A robotic mower has three keys in its top panel, and I need the one piece that forms them and keeps rain out of the electronics below.

Take the panel's underside, at the middle key, as zero. The panel is 3 mm thick and has three openings 14.8 mm square, 24 mm apart in a row. Below it stands a sealed housing with an open well of 18 x 66 mm. The well's rim lies 0.95 mm under the panel. A groove runs round the well in that rim, 1.1 mm wide and 3.4 mm deep, with its middle 1.5 mm outside the well's edge. Under each key is a switch, to be met 8.1 mm below zero; its free gap is already counted.

The seal must hold even when the panel is off. Expect sun, hosing and gloved fingers.

One silicone moulding does all three jobs: key, spring and seal. Silicone stays soft in frost and stands the sun.

A 1.2 mm skin, 26 x 74 mm, covers the well. The gap under the panel is only 0.95 mm, so the panel squeezes the skin by 0.25 mm and holds it flat. The real seal is a rib under the skin, 1.4 mm wide, pressed into the 1.1 mm groove. Its squeeze acts sideways between the groove's walls, so it doesn't depend on the panel. A tapered tip 0.8 mm long leads it in, and 1.2 mm stays free below it.

Each key is 14 mm square, 0.4 mm clear of its opening all round. It stands 6.5 mm high, so 3.5 mm shows above the panel for a gloved finger. The key is hollow, with a 4 mm plunger in its middle that ends 8.1 mm down, at the switch.

The model, in build123d:

```python
"""Keypad. Three keys on one skin, whose rib seals between the walls of the groove round the key housing's well.
Its origin lies under the middle key, on the face that meets the panel."""

import math
from build123d import *

WALL, DRAFT = 3.0, 1.5
BOSS = 8.4
DISH_Z = 275
KEY_PITCH = 24
KEY_SIZE = 14
KEY_BOARD_Z = 258.5
KEY_WELL = (18, 66)
SKIN_T = 1.2
SKIN_RIB = (1.4, 1.4, 0.8)
SKIN_RIB_MID = -1.5


def tan(degrees):
    return math.tan(math.radians(degrees))


def rect(x0, x1, y0, y1, r=0):
    return [(x0, y0, r), (x1, y0, r), (x1, y1, r), (x0, y1, r)]


def centred(x, y, length, width, r=0):
    return rect(x - length / 2, x + length / 2, y - width / 2, y + width / 2, r)


def outline(corners, z=0, inset=0):
    """A closed wire through corners (x, y, radius), its sides moved inward by inset."""
    if sum(a[0] * b[1] - b[0] * a[1] for a, b in zip(corners, corners[1:] + corners[:1])) < 0:
        corners = corners[::-1]
    points, bends = [Vector(c[0], c[1], z) for c in corners], []
    for k, p in enumerate(points):
        u, v = (p - points[k - 1]).normalized(), (points[(k + 1) % len(points)] - p).normalized()
        turn = math.atan2(u.cross(v).Z, u.dot(v))
        inward = Vector(-u.Y - v.Y, u.X + v.X).normalized()
        p, r = p + inward * (inset / math.cos(turn / 2)), corners[k][2] if len(corners[k]) > 2 else 0
        r = r and max(r - inset * math.copysign(1, turn), 0.3)
        lead = r * math.tan(abs(turn) / 2)
        bends.append((p - u * lead, p + inward * math.copysign(r / math.cos(turn / 2) - r, turn), p + v * lead, r))
    edges = []
    for k, (a, mid, b, r) in enumerate(bends):
        edges += [Edge.make_three_point_arc(a, mid, b)] if r else []
        edges.append(Edge.make_line(b, bends[(k + 1) % len(bends)][0]))
    return Wire(edges)


def taper(corners, z0, z1, inset=0, draft=DRAFT, on=Plane.XY):
    """The outline raised from z0 to z1, narrowing by the draft."""
    first = on * outline(corners, z0, inset)
    if not draft:
        return Solid.extrude(Face(first), on.z_dir * (z1 - z0))
    return Solid.make_loft([first, on * outline(corners, z1, inset + abs(z1 - z0) * tan(draft))], ruled=True)


def pin(x, y, z0, z1, d, draft=0.6, on=Plane.XY):
    """A round of diameter d at z0 that narrows toward z1; a negative draft widens it."""
    base = Plane(on.from_local_coords((x, y, z0)), on.x_dir, on.z_dir * math.copysign(1, z1 - z0))
    if not draft:
        return Solid.make_cylinder(d / 2, abs(z1 - z0), base)
    return Solid.make_cone(d / 2, d / 2 - abs(z1 - z0) * tan(draft), abs(z1 - z0), base)


def boss(x, y, face, root, d=BOSS, on=Plane.XY):
    return pin(x, y, face, root, d, -0.8, on)


def cut(*tools):
    add(list(tools), mode=Mode.SUBTRACT)


def less(body, *tools):
    return Compound(body.cut(*tools).solids())


well, (width, high, lead_in) = centred(0, 0, *KEY_WELL, 2), SKIN_RIB
with BuildPart() as part:
    add(taper(centred(0, 0, KEY_WELL[0] + 8, KEY_WELL[1] + 8, 6), -SKIN_T, 0, draft=0))
    for top, depth, draft in ((-SKIN_T, high, 0), (-SKIN_T - high, lead_in, 25)):
        add(less(*[taper(well, top, top - depth, SKIN_RIB_MID + s * width / 2, -s * draft) for s in (-1, 1)]))
    for y in (-KEY_PITCH, 0, KEY_PITCH):
        add(taper(centred(0, y, KEY_SIZE, KEY_SIZE, 3), 0, 6.5, 0, 3))
        cut(pin(0, y, -SKIN_T, 4, 10, 3))
        add(boss(0, y, KEY_BOARD_Z + 5.4 + WALL - DISH_Z, 4.5, 4))

result = part.part
```
